Two flat blades carry line and neutral, 15 A each, from a rack outlet's springs into a mains cord, which makes 400,000 a year. Taking the floor of the plug's recess as datum, a blade 6 mm wide and 2 thick must project 15.5 mm forward; behind, it passes a plastic floor 3 mm thick that is moulded round it and has to hold it against 45 N either way, and a plastic collar that ends at 8 mm. Beyond the collar a stranded conductor of 2.08 mm² is resistance welded on, with the other blade 13 mm away, an earth blade with a like tag midway between them but 8 mm higher, and electrodes needing room between; the press shop can cut and bend strip but can't coin it.

A flat blade of constant thickness comes straight off 2 mm brass strip in a progressive die. Nickel plating protects the sliding faces.

A 2 mm hole lies 1.5 mm behind the recess floor, in the middle of the plastic. The plug of plastic in it works in double shear: 45 / (2 x 3.1) = 7 MPa. Beside the hole 8 mm² of brass remains, under 2 A/mm² at 15 A.

The tip narrows from 6 to 4 mm over 1.5 mm and is bevelled by 0.5 mm on both faces, to find the springs. The bevels are ground, as the dies can't coin.

Behind the collar the blade steps down to a tag 4 mm wide, which ends 15 mm behind the floor. That leaves 9 mm between the line and neutral tags, but sideways only 6.5 - 4 = 2.5 mm from each to the earth tag. An electrode 6 mm wide, centred on its tag, passes the next tag with 1.5 mm to spare; one 9 mm wide would touch it.

The part in FreeCAD (millimetres):

```python
"""Blade."""

import FreeCAD as App
import Part
from FreeCAD import Vector

RECESS_DEPTH = 19.5
BLADE_W, BLADE_T = 6, 2  # the pins of a C20
BLADE_L = 15.5
TIP_L, TIP_SIDE, TIP_BEVEL = 1.5, 1, 0.5
SHROUD_L = 22.5
FLOOR = SHROUD_L - RECESS_DEPTH
KEY_HOLE = 2  # the shroud's floor runs through it
SHANK_L, TAG_L, TAG_W = 8, 7, 4  # the narrow tags leave room for the welding electrodes


def blade_outline(length):
    """x = 0 at the floor of the recess."""
    half, tag = BLADE_W / 2, TAG_W / 2
    side = [(-length, half - TIP_SIDE), (TIP_L - length, half), (SHANK_L, half), (SHANK_L + half - tag, tag), (SHANK_L + TAG_L, tag)]
    return [*[(x, -y) for x, y in side], *reversed(side)]


def prism(points, direction):
    return Part.Face(Part.makePolygon([*points, points[0]])).extrude(direction)


def make_blade(length=BLADE_L):
    blade = prism([Vector(x, y, -BLADE_T / 2) for x, y in blade_outline(length)], Vector(0, 0, BLADE_T))
    key_hole = Part.makeCylinder(KEY_HOLE / 2, BLADE_T, Vector(FLOOR / 2, 0, -BLADE_T / 2))
    bevel = prism(
        [
            Vector(-length, -BLADE_W, BLADE_T / 2 - TIP_BEVEL),
            Vector(TIP_L - length, -BLADE_W, BLADE_T / 2),
            Vector(-length, -BLADE_W, BLADE_T / 2),
        ],
        Vector(0, 2 * BLADE_W, 0),
    )
    return blade.cut(key_hole).cut(bevel).cut(bevel.mirror(Vector(0, 0, 0), Vector(0, 0, 1)))


result = make_blade()
Part.show(result)
```
